This hub carries a front leg of a walking toy and turns it. Distances are outward from the toy's middle plane, along the shoulder's axis.
- Drive: a 3 mm pin on a crank of 4.3 mm, whose axis lies 22.9 mm from the shoulder's. The pin passes from 17.6 to 24 mm.
- Room for the lever: between a rest at 19.8 and a keeper at 22.2 mm. The keeper has a 9.2 mm hole.
- Torso bearing: from 23.8 to 30 mm, 9.2 mm across as measured back at 20 mm, narrowing outward by 0.6° a side.
- Leg: its shell turns on the hub from 30.9 to 33 mm, in a bore of 9.0 mm.
- Clutch: a hexagonal socket of 5.5 mm from 33.1 to 38 mm, drawn on by a 2 mm screw 8 mm long, its head at 39.5 mm.
- 0.25 N m at most, at 80 strokes a minute.
- 200,000 a year.

The pin's distance from the shoulder varies between 18.6 and 27.2 mm, so the lever ends in an open fork with a slot of 3.2 mm. The lever is 2 mm thick, which leaves 0.2 mm to rest and keeper. With the pin at its farthest, 0.25/0.0272 = 9 N acts about 9 mm out on a prong 3 mm deep at its root, some 27 MPa.

The journal starts at 9 mm and narrows at the bearing's own 0.6°. The draft the mould needs therefore costs no extra play: it stays at 0.2 mm along the whole bearing.

A 5.5 mm hexagon at the end takes the clutch and turns it without slip. A 1.58 mm hole, 7.2 mm deep, lets the screw form its own thread. From the inner end the journal is cored out to 28.8 mm, which keeps the wall near 2 mm along most of the torso's bearing and limits sink marks there.

Acetal does for fork, journal and thread alike, so it is one moulding.

CAD program (FreeCAD, mm):

```python
"""Shoulder hub."""

import FreeCAD as App
import Part
from FreeCAD import Vector
from math import cos, radians, sin, sqrt, tan

THIN_WALL = 1.5  # legs and tail
DRAFT = 0.6  # degrees, on bosses, ribs and wells
PLAY = 0.2
SMALL_SCREW = 2
PILOT = 0.79
SHOULDER = Vector(3, 64.5, 0)
PAD = 30  # flats under the legs, from the middle
HUB_BORE = 9.2
LEG_TRACK = 35.5  # from the middle to a leg's seam
LEG_GAP = 0.9
HUB_FLATS, HUB_END = 5.5, 2.5  # hexagon of a hub, and how far it passes the leg's seam
CLICK_DEPTH = 0.6
WALK = Vector(23, 75.7, 0)
CRANK = 4.3
CRANK_PIN = 3
LEVER_Z = 20
LAYER = 2


def post(d, z0, z1, draft=DRAFT):
    """A round post along Z that is d across at z0 and widens toward z1."""
    length = abs(z1 - z0)
    return Part.makeCone(d / 2, d / 2 + length * tan(radians(draft)), length,
                         Vector(0, 0, z0), Vector(0, 0, z1 - z0))


def hexagon(flats, z):
    radius = flats / sqrt(3)
    corners = [Vector(radius * cos(radians(60 * k)), radius * sin(radians(60 * k)), z) for k in range(6)]
    return Part.makePolygon(corners + corners[:1])


def rib(flats, z0, z1, draft):
    """A hexagonal prism along Z with these flats at z0, which widens toward z1."""
    head = flats + 2 * abs(z1 - z0) * tan(radians(draft))
    return Part.makeLoft([hexagon(flats, z0), hexagon(head, z1)], True, True)


def pilot(screw, z0, z1, share=PILOT):
    """A cored hole for a thread-forming screw, with its lead-in."""
    way = 1 if z1 > z0 else -1
    return post(share * screw, z0, z1, -0.5).fuse(post(screw + 0.3, z0 - way * 0.05, z0 + way * 0.6, -35))


LEG_FLAT = LEG_TRACK - PAD - LEG_GAP  # from a leg's seam to its flat inner face
FRONT_LEVER = (WALK - SHOULDER).Length
CLICK_SEAT = -LEG_FLAT + THIN_WALL + CLICK_DEPTH  # the notched face in a leg's inner shell
CLUTCH_FACE = CLICK_SEAT + 0.1


def leg_hub():
    """A journal for torso and leg, with the hexagon that the clutch is screwed onto."""
    shoulder, end = LEG_TRACK + CLUTCH_FACE - 0.05, LEG_TRACK + HUB_END
    hub = post(HUB_BORE - PLAY, LEVER_Z, shoulder, -DRAFT)
    hub = hub.makeChamfer(0.5, [e for e in hub.Edges if e.CenterOfMass.z > shoulder - 0.01])
    hub = hub.fuse(rib(HUB_FLATS, shoulder, end - 0.4, -0.5))
    hub = hub.fuse(rib(HUB_FLATS - 0.9, end, end - 0.4, 43))
    return hub.cut(pilot(SMALL_SCREW, end, end - 7.2))


def hub_core():
    return post(HUB_BORE - 4, PAD - 1.2, LEVER_Z - 1)


def fork():
    """The lever, round about the hub and slotted for the crank pin."""
    slot, end = CRANK_PIN + PLAY, FRONT_LEVER + CRANK + 1
    r, bend, tip = HUB_BORE / 2, FRONT_LEVER - CRANK / 2, slot / 2 + 1.8
    slot_x = FRONT_LEVER + CRANK - (4 * CRANK + 0.6) / 2  # centre of the slot's round end

    def at(x, y):
        return Vector(x, y, LEVER_Z)

    outline = Part.Wire(
        [Part.Arc(at(0, r), at(-r, 0), at(0, -r)).toShape()]
        + Part.makePolygon([at(0, -r), at(bend, -r), at(end, -tip), at(end, -slot / 2), at(slot_x, -slot / 2)]).Edges
        + [Part.Arc(at(slot_x, -slot / 2), at(slot_x - slot / 2, 0), at(slot_x, slot / 2)).toShape()]
        + Part.makePolygon([at(slot_x, slot / 2), at(end, slot / 2), at(end, tip), at(bend, r), at(0, r)]).Edges
    )
    lever = Part.Face(outline).extrude(Vector(0, 0, LAYER))
    corners = [
        e for e in lever.Edges
        if abs(e.CenterOfMass.x - end) < 0.01 and abs(e.CenterOfMass.z - LEVER_Z - LAYER / 2) < 0.01
    ]
    return lever.makeFillet(0.6, corners)


def make_shoulder_hub():
    """Its fork is rocked by the pin of a walking crank."""
    return fork().fuse(leg_hub()).removeSplitter().cut(hub_core())


result = make_shoulder_hub()
Part.show(result)
```
